In a six-jaw gripper, this hub carries one piston's lift to three cranks. Heights are from the robot face, with the jaws shut.

- Piston: screws on from below with a 22 × 1 mm thread, shoulder at 39.5. Lift 6.85 mm, up to 900 N.
- A 15.96 mm rod moves separately through the centre, in a bush 18 mm outside and 10 long.
- That rod's own hub has three arms, 7.6 wide, midway between these cranks, from height 49.5 up, with 9.72 mm lift.
- Guide: 28 mm bore, height 43.25 to 51.5. A 3 mm pin at radius 21.6, in line with one of these cranks and reaching up to 66.5, prevents turning.
- Crank heads: radius 3, 4 thick, 120° apart, at height 60.5 and radius 27.5 to 28.5. They are in place before the hub arrives from below.
- Chamber: 62 mm diameter, roof at 69, with pockets 8.2 wide above the cranks, from radius 16.2 outward and up to 73.
- An adjustable stop, 23 mm across, comes down on the centre.
- 200 a year.

Another hub moves inside this one, so the neck opens into three legs with windows between them. The legs are narrow enough to miss the other hub's arms when this hub enters beside the crank heads and turns 15° onto them.

Each arm is 7.6 mm wide and ends in a fork 6.1 mm high, open on its leading side. A 1.4 mm cheek shuts the other side, backs both lips and ends the turn. With 300 N at 4.3 mm from the fork's root, the 3.4 mm lower lip sees about 90 MPa.

The arms' ends top out at 66 mm and rise to 72.85, inside the crank pockets. The centre is dished to 62 mm or less, so it stays under the roof at full lift. The stop lands on the legs' inner pads at 59 mm.

The hub is turned and milled from 16MnCr5, then case-hardened. Its 27.9 mm neck is ground to run in the guide. A shoulder takes the piston's push, and the fine thread takes the pull.

The part in CadQuery (millimetres):

```python
"""Hub B."""

import math
import cadquery as cq

LEAD = 0.3  # chamfer at the mouth of a hole
EDGE = 0.5  # chamfer on a turned edge
ROOT_R = 0.5  # in the inside corners of hardened pieces
RELIEF = (0.7, 1.5)  # behind a fine thread: depth, width
FINGER_HOLES = [15 + 5 * k for k in range(5)]
TRAVEL = {"A": 21, "B": 15}
PIVOT_R = 35.5
PIVOT_Z = 63.5
PIN_R = {"A": sum(FINGER_HOLES[1:3]) / 2, "B": sum(FINGER_HOLES[2:4]) / 2}  # radius of the pin that joins a crank to its jaw, with the jaw shut
LONG_ARM = 17.5
SHORT_ARM = 8
ARM_SPREAD = 85  # degrees between the arms
CRANK_T = 4
HEAD_R = 3


def polar(r, angle):
    return r * math.cos(math.radians(angle)), r * math.sin(math.radians(angle))


def lean(triple, travel=0):
    """Degrees by which a crank's long arm leans outward at that jaw travel."""
    return math.degrees(math.asin((PIN_R[triple] + travel - PIVOT_R) / LONG_ARM))


def head_centre(triple, travel=0):
    r, z = polar(SHORT_ARM, 90 + ARM_SPREAD - lean(triple, travel))
    return PIVOT_R + r, PIVOT_Z + z


HEAD_Z = {triple: round(head_centre(triple)[1], 2) for triple in TRAVEL}
ROD_D = 16
FLOOR_B = 27.7
PISTON_B_H = 11.8
HUB_B_D = 27.9
HUB_B_THREAD = (22, 7.3)  # size, length
BUSH = (ROD_D, 18, 10)  # in hub B, for rod A: bore, outside, length
HUB_D = 61
HUB_Z = {"A": 52, "B": 54}  # underside of the arms
HUB_PAD = {"A": 56, "B": 59}  # the middle, which meets an opening stop
HUB_PAD_D = 23.6
HUB_DISH = (38, 3)  # diameter, height of its floor above the pad
HUB_RISE = 7  # of the arms' ends above the pad
HUB_ARM_W = 7.6
HUB_ARM_LEAD = 0.6  # chamfer along the arms' tops, which rise into the crank pockets
HUB_B_KNEE = 16.5  # where a leg has narrowed to its arm
HUB_FILLET = 5.5
HUB_TURN = 15  # degrees by which a hub is turned onto its three cranks
FORK = (27.2, 2 * HEAD_R + 0.1)  # for a crank's head: centre of its round end, width
FORK_CHEEK = CRANK_T / 2 + 0.4  # shuts the fork's trailing side; it backs both lips and ends the hub's turn
FORK_LEAD = 0.8  # chamfer on its leading side
GUIDE_R = 21.6
GUIDE_HOLE = 3.15


def broken(*corners):
    """A turned contour through (r, z); a third size chamfers that corner, or ramps it by (across, along)."""
    points = []
    for before, (r, z, *size), after in zip((None, *corners), corners, (*corners[1:], None)):
        if not size:
            points.append((r, z))
            continue
        across, along = size[0] if isinstance(size[0], tuple) else size * 2
        for other in (before, after):
            radial = abs(other[1] - z) < 1e-6
            points.append((r + math.copysign(across, other[0] - r), z) if radial else (r, z + math.copysign(along, other[1] - z)))
    return points


def section(points):
    """A half section about z, to revolve."""
    return cq.Workplane("XZ").polyline(points).close()


def groove(root_r, face_r, middle, width):
    """The half section of a square groove."""
    return section([(r, middle + z * width / 2) for r, z in ((root_r, -1), (face_r, -1), (face_r, 1), (root_r, 1))])


def hub_top(triple):
    """From the rim's lower edge over the arms' ends and down the dish to the pad."""
    pad, (dish_d, step) = HUB_PAD[triple], HUB_DISH
    return broken((HUB_R, HUB_Z[triple]), (HUB_R, pad + HUB_RISE, LEAD), (dish_d / 2, pad + HUB_RISE), (dish_d / 2, pad + step, ROOT_R),
                  (HUB_PAD_D / 2 + step, pad + step), (HUB_PAD_D / 2, pad))


HUB_R = HUB_D / 2
FORK_LIP = [(FORK[0], FORK[1] / 2), (HUB_R - LEAD, FORK[1] / 2), (HUB_R + 2, FORK[1] / 2 + LEAD + 2)]  # from the round end out past the rim
HUB_B_SHOULDER = FLOOR_B + PISTON_B_H
HUB_B_Z = HUB_B_SHOULDER - HUB_B_THREAD[1]
HUB_B_WINDOWS = HUB_B_Z + BUSH[2]  # their floor
HUB_B_UNDERSIDE = broken((0, HUB_B_Z), (HUB_B_THREAD[0] / 2, HUB_B_Z, RELIEF[0]), (HUB_B_THREAD[0] / 2, HUB_B_SHOULDER), (HUB_B_D / 2, HUB_B_SHOULDER, EDGE),
                         (HUB_B_D / 2, HUB_Z["B"], ROOT_R), (HUB_R, HUB_Z["B"]))[1:-1]
HUB_B_INSIDE = broken((HUB_R, HUB_B_Z), (BUSH[1] / 2, HUB_B_Z, (0.3, 0.8)), (BUSH[1] / 2, HUB_PAD["B"]))[1:]
HUB_B_RELIEF = (HUB_B_THREAD[0] / 2 - RELIEF[0], HUB_B_THREAD[0] / 2, HUB_B_SHOULDER - RELIEF[1] / 2, RELIEF[1])


def hub_b_flank(start_r):
    """One side of a leg and its arm, from that radius outward; the leg leaves an arm of hub A room for the turn."""
    half = HUB_ARM_W / 2
    leg = [polar(r, 60 - HUB_TURN - math.degrees(math.asin((half + 0.2) / r))) for r in (start_r, HUB_B_D / 2 + 0.2)]
    return [*leg, (HUB_B_KNEE, half), (HUB_R + 1, half)]


def hub_b_arm(height):
    side = hub_b_flank(BUSH[1] / 2 - 1)
    return (
        cq.Workplane("XY", origin=(0, 0, HUB_B_WINDOWS))
        .polyline([(x, -y) for x, y in side] + side[::-1])
        .close()
        .extrude(height)
        .edges("|Z")
        .filter(lambda e: abs(e.Center().x - HUB_B_KNEE) < 0.01)
        .fillet(HUB_FILLET)
    )


def fork():
    """What a fork takes out of an arm: x points outward from the gripper's axis, and z to the arm's leading side."""
    centre, width = FORK
    lead_w = width + 2 * FORK_LEAD
    lead = (
        cq.Workplane("XY", origin=(HUB_R, 0, HUB_ARM_W / 2 - FORK_LEAD))
        .slot2D(2 * (HUB_R - centre) + lead_w, lead_w)
        .extrude(2 * FORK_LEAD)
        .faces("<Z")
        .edges()
        .chamfer(FORK_LEAD)
    )
    pocket = (
        cq.Workplane("XY", origin=(0, 0, -FORK_CHEEK))
        .polyline([(x, -y) for x, y in FORK_LIP] + FORK_LIP[::-1])
        .threePointArc((centre - width / 2, 0), (centre, -width / 2))
        .close()
        .extrude(FORK_CHEEK + HUB_ARM_W / 2)
        .faces("<Z")
        .edges("not >X")
        .fillet(ROOT_R)
    )
    return pocket.union(lead)


def arm_leads(triple):
    """What the chamfers take off both upper edges of an arm along +x."""
    half, top = HUB_ARM_W / 2, HUB_PAD[triple] + HUB_RISE
    return (
        cq.Workplane("YZ", origin=(HUB_B_KNEE, 0, 0))
        .pushPoints([(half, top), (-half, top)])
        .polygon(4, 2 * HUB_ARM_LEAD)
        .extrude(HUB_R - HUB_B_KNEE)
    )


top = HUB_PAD["B"] + HUB_RISE
hub = section([*HUB_B_UNDERSIDE, *hub_top("B"), *HUB_B_INSIDE[::-1]]).revolve(360, (0, 0, 0), (0, 1, 0))
hub = hub.cut(groove(*HUB_B_RELIEF).revolve(360, (0, 0, 0), (0, 1, 0)))

windows = cq.Workplane("XY", origin=(0, 0, HUB_B_WINDOWS)).circle(HUB_R + 0.5).extrude(top - HUB_B_WINDOWS)
arm = hub_b_arm(top - HUB_B_WINDOWS)
for k in range(3):
    windows = windows.cut(arm.rotate((0, 0, 0), (0, 0, 1), 120 * k))
hub = (
    hub.cut(windows)
    .edges("%LINE")
    .filter(lambda e: abs(e.Center().z - HUB_B_WINDOWS) < 0.01)
    .fillet(ROOT_R)
)

leads = arm_leads("B")
pocket = fork().rotate((0, 0, 0), (1, 0, 0), -90).translate((0, 0, HEAD_Z["B"]))
for k in range(3):
    hub = hub.cut(leads.rotate((0, 0, 0), (0, 0, 1), 120 * k))
    hub = hub.cut(pocket.rotate((0, 0, 0), (0, 0, 1), 120 * k))

# the guide hole enters its arm from below
hub = (
    hub.copyWorkplane(cq.Workplane("YX", origin=(GUIDE_R, 0, HUB_Z["B"])))
    .pushPoints([(0, 0)])
    .cskHole(GUIDE_HOLE, GUIDE_HOLE + 2 * EDGE, 90)
)

result = hub
```
